Eight drink bottles serve as air tanks on an indoor contest robot, and each hangs by its neck from one of these. The neck is 28 mm across, with a 33 mm ring below. The cap ends 5.5 mm above that ring and clamps the part against it through a foam washer, 34 mm across and 3.5 mm thick when free. A level 12.7 mm square aluminium tube with 1 mm walls runs past, with its middle 47.5 mm from the neck's and its top at the ring's height. In two places another bottle hangs on the tube's other side, directly opposite, from an identical part on the same stretch of tube. A bottle weighs about 1 N, and a tug at its air tube may add 10 N.

Two of these face each other across the tube, and both need its top. So each foot stands to one side of its neck: it covers 4 to 36 mm from the neck's middle line. Turned round, the opposite one takes the other half, with 8 mm between them, and all eight are one shape.

The load is small, so 3 mm MDF is enough, cheap and quickly cut by laser. It leaves 2.5 mm under the cap, which squeezes the washer by 1 mm. A 10 N tug and the bottle's weight bend the plate most at the tube's edge, 41 mm from the neck. There it is 32 mm wide, so the stress is 11 x 41 / 48 = 9.4 MPa. MDF of this thickness should bear about 23 MPa.

The neck's hole is 28.4 mm, which lets the thread through but not the ring. Round it the plate reaches at least 23 mm from the middle, wider than the washer. Two blind rivets, 18 mm apart, hold the foot and keep it from turning.

The model, in CadQuery:

```python
"""Neck plate."""

import cadquery as cq

TUBE = 12.7
HALF = TUBE / 2
MDF_T = 3
RIVET_HOLE = 3.3
NECK_D = 28  # PCO 1810
BOTTLE_Y = (85, 180, 275)
NECK_REACH = (BOTTLE_Y[1] - BOTTLE_Y[0]) / 2
NECK_RIVETS = [(x, NECK_REACH) for x in (11, 29)]


plate = (
    cq.Workplane("XY")
    .polyline([(-23, -23), (23, -23), (36, 10), (36, NECK_REACH + HALF), (4, NECK_REACH + HALF), (4, 38), (-23, 20)])
    .close()
    .extrude(MDF_T)
    .edges("|Z")
    .fillet(4)
    .faces(">Z")
    .workplane(origin=(0, 0, MDF_T))
    .hole(NECK_D + 0.4)
    .pushPoints(NECK_RIVETS)
    .hole(RIVET_HOLE)
)

result = plate
```
